Design the cross beam of a hand-guided measuring bridge; we build 300 a year. Datum: lower front edge, x 0 at the machine's centre.

It rests on two legs, from x -423 to -300 and from 328 to 404. M8 bolts go down into threads in the legs at x -394, -340, 364 and 387, y 18 and 42, and must be driven from above. A 6 mm dowel stands 8 mm out of each leg, at x -322, y 30 and at x 346, y 18. End plates close the beam at x -425 and 404, each held by two M5 screws at y 30, z 7 and 198. A carriage on air pads wraps the beam and uses all four long faces as ways, front to back 60 mm. Carriage, ram and probe weigh 216 N, borne by two pads on the top face 152 mm apart, and sag at mid-span should stay under 1 µm. A tape scale 8 mm wide and 0.3 mm thick runs along the back at z 102, under a clear strip 19.6 x 0.5 mm, and neither may touch the pads. Two 3 mm hoses must get from leg to leg, through 12 mm holes in the legs' tops at x -370 and 346, y 42, without crossing the ways. The operator pushes the beam's mass all day.

Stiffness for little mass asks for a tall hollow section, and one profile for 300 beams a year pays for an extrusion die. In 6061 the section is 60 x 205 mm, with 8 mm walls, 14 mm flanges and two 6 mm webs. I is 23.2 million mm⁴. At mid-span each top pad puts 108 N on the beam, 238 mm from the nearer leg. Over 628 mm, with the ends taken as free to tilt, that bends it by 108 x 238 x (3 x 628² - 4 x 238²) / (24 x 69,000 x 23.2 million) = 0.64 µm. So short and tall a beam also shears, by 108 x 238 / (26,000 x 3,150 mm² of shear area) = 0.31 µm. The sag is 0.95 µm in all, only just under the limit. It weighs about 11 kg; a solid bar would weigh 28 kg.

The 14 mm lower flange takes the bolt heads. Holes of 14 mm through the top flange and webs let bolts and key in from above. The lowest cell carries the hoses.

After milling, the ways are ground, hard-anodised and lapped for the air film. The scale lies in a groove 10 mm wide and 1.5 mm deep, and its strip in a step 0.6 mm deep, so both stay below the way. The right end has a 0.8 mm chamfer, where the pads slide on.

CAD program (build123d, mm):

```python
"""Beam."""

from collections import namedtuple
from functools import cache
from math import radians, tan
from build123d import *

X = Vector(1, 0, 0)
Z = Vector(0, 0, 1)
SIDES = (-1, 1)
PITCH = {2: 0.4, 3: 0.5, 4: 0.7, 5: 0.8, 6: 1, 8: 1.25, 10: 1.5, 12: 1.75}
CLEARANCE = {3: 3.4, 4: 4.5, 5: 5.5, 6: 6.6, 8: 9}
TIGHT = 0.02  # a dowel's hole in a leg is reamed so much under; the beam's is reamed over size
POINT = 59  # half the angle of a drill's point
LEAD_IN = 0.8  # chamfer where the pads slide onto the ways
Drilling = namedtuple("Drilling", "at along d depth kind through pitch drilled")


def hole(at, along, d, depth, kind="drill", through=False, pitch=None, drilled=None):
    if kind == "tap":
        pitch = pitch or PITCH[d]
        drilled = drilled or depth + 3 * pitch
    elif kind == "ream":
        drilled = drilled or depth + 1
    return Drilling(Vector(at), Vector(along).normalized(), d, depth, kind, through, pitch, drilled or depth)


def placed(holes, place):
    """Holes of one frame, seen from the frame in which that one lies at place."""
    plane = Plane(place)
    return [h._replace(at=plane.from_local_coords(h.at), along=plane.from_local_coords(h.along) - plane.origin) for h in holes]


def slope(angle):
    return tan(radians(angle))


RAIL_X = -354
BEAM_Y, BEAM_Z, BEAM_D, BEAM_H, BEAM_LEFT, BEAM_RIGHT = -190, 799, 60, 205, -425, 404
LEFT = Pos(RAIL_X, BEAM_Y, 0)  # left leg: the middle of the guide rail that it runs on, the beam's front, the bench
RIGHT = Pos(BEAM_RIGHT, BEAM_Y, 0)  # right leg: its outer face, the beam's front, the bench
BEAM = Pos(0, BEAM_Y, BEAM_Z)  # the beam's lower front edge
RECESS_W = 10
RECESS_DEPTH = 1.5
LEG_HEAD_Z = 772
LEFT_BOLTS = [hole((x, BEAM_D / 2 + 12 * s, BEAM_Z), -Z, 8, BEAM_Z - LEG_HEAD_Z, "tap", True) for x in (-40, 14) for s in SIDES]
LEFT_DOWEL, LEFT_PASSAGE = hole((32, BEAM_D / 2, BEAM_Z), -Z, 6 - TIGHT, 12, "ream"), hole((-16, 42, BEAM_Z), -Z, 12, BEAM_Z - LEG_HEAD_Z, through=True)
RIGHT_BOLTS = [hole((x, BEAM_D / 2 + 12 * s, BEAM_Z), -Z, 8, BEAM_Z - LEG_HEAD_Z, "tap", True) for x in (-40, -17) for s in SIDES]
RIGHT_DOWEL, RIGHT_PASSAGE = hole((-58, 18, BEAM_Z), -Z, 6 - TIGHT, 12, "ream"), hole((-58, 42, BEAM_Z), -Z, 12, BEAM_Z - LEG_HEAD_Z, through=True)
BEAM_WALL = 8
BEAM_FLANGE = 14
BEAM_WEB = 6
BEAM_CELL = (BEAM_H - 2 * BEAM_FLANGE - 2 * BEAM_WEB) / 3
X_SCALE_Z = 102
COVER_STEP = (20, 0.6)


def in_beam(left, right):
    return placed(left, BEAM.inverse() * LEFT) + placed(right, BEAM.inverse() * RIGHT)


BEAM_BOLTS = in_beam(LEFT_BOLTS, RIGHT_BOLTS)
BEAM_ENDS = [[hole((x, BEAM_D / 2, z), -s * X, 5, 11, "tap") for z in (BEAM_FLANGE / 2, BEAM_H - BEAM_FLANGE / 2)] for s, x in zip(SIDES, (BEAM_LEFT, BEAM_RIGHT))]
BEAM_DRILLED = [*[hole(h.at, Z, CLEARANCE[8], BEAM_FLANGE, through=True) for h in BEAM_BOLTS],
                *[hole(h.at, Z, 6.03, 10, "ream") for h in in_beam([LEFT_DOWEL], [RIGHT_DOWEL])],
                *[hole(h.at, Z, h.d, BEAM_FLANGE, through=True) for h in in_beam([LEFT_PASSAGE], [RIGHT_PASSAGE])], *BEAM_ENDS[0], *BEAM_ENDS[1]]
KEY_HOLES = [hole(h.at + Z * BEAM_H, -Z, 14, BEAM_H - BEAM_FLANGE - BEAM_CELL, through=True) for h in BEAM_BOLTS]  # the bolts go in through these


def outline(corners, plane=Plane.XY):
    """A sketch through corners (u, v) or (u, v, fillet radius)."""
    with BuildSketch(plane) as sketch:
        with BuildLine():
            Polyline([c[:2] for c in corners], close=True)
        make_face()
        for corner in corners:
            if len(corner) > 2:
                fillet(sketch.vertices().sort_by_distance(corner[:2])[0], corner[2])
    face = sketch.sketch.face()
    return Sketch([face if face.normal_at().dot(plane.z_dir) > 0 else -face])


def rectangle(u0, u1, v0, v1, plane=Plane.XY, r=None):
    return outline([(u, v, r) if r else (u, v) for u, v in ((u0, v0), (u1, v0), (u1, v1), (u0, v1))], plane)


def section(points):
    """Half the section of a turned piece through (r, z), or (r, z, radius) after a convex arc."""
    with BuildSketch(Plane.XZ) as sketch:
        with BuildLine():
            corners = [(0, points[0][1])] * (points[0][0] > 0) + list(points) + [(0, points[-1][1])] * (points[-1][0] > 0)
            for a, b in zip(corners, corners[1:] + corners[:1]):
                RadiusArc(a[:2], b[:2], -b[2]) if len(b) > 2 else Line(a[:2], b[:2])
        make_face()
    return sketch.sketch


@cache
def hole_shape(d, depth, kind, through, pitch, drilled):
    r = d / 2
    if kind == "sink":
        points = [(0, -r), (r, 0), (r, 1)]
    elif through or kind in ("flat", "bore"):
        points = [(r, -depth - 1.5 * through), (r, 1)]
    else:
        core = r - {"tap": (pitch or 0) / 2, "ream": 0.04}.get(kind, 0)
        points = [(0, -drilled - core / slope(POINT)), (core, -drilled), *[(core, -depth), (r, -depth)] * (core < r), (r, 1)]
    return Solid.revolve(section(points).face(), 360, Axis.Z)


def drill(holes):
    if holes:
        add([Plane(h.at, z_dir=-h.along) * hole_shape(*h[2:]) for h in holes], mode=Mode.SUBTRACT)


def block(x0, x1, y0, y1, z0, z1, mode=Mode.ADD):
    with Locations((x0, y0, z0)):
        Box(x1 - x0, y1 - y0, z1 - z0, align=Align.MIN, mode=mode)


def beam_cells():
    return [rectangle(BEAM_WALL, BEAM_D - BEAM_WALL, z, z + BEAM_CELL, Plane.YZ.offset(BEAM_LEFT), 3) for z in (BEAM_FLANGE + k * (BEAM_CELL + BEAM_WEB) for k in range(3))]


with BuildPart() as beam:
    block(BEAM_LEFT, BEAM_RIGHT, 0, BEAM_D, 0, BEAM_H)
    chamfer(beam.faces().sort_by(Axis.X)[-1].edges(), LEAD_IN)
    for cell in beam_cells():
        extrude(cell, amount=BEAM_RIGHT - BEAM_LEFT, mode=Mode.SUBTRACT)
    for width, depth in ((RECESS_W, RECESS_DEPTH), COVER_STEP):  # for the scale and its cover
        block(BEAM_LEFT, BEAM_RIGHT, BEAM_D - depth, BEAM_D, X_SCALE_Z - width / 2, X_SCALE_Z + width / 2, Mode.SUBTRACT)
    drill(KEY_HOLES + BEAM_DRILLED)

result = beam.part
```
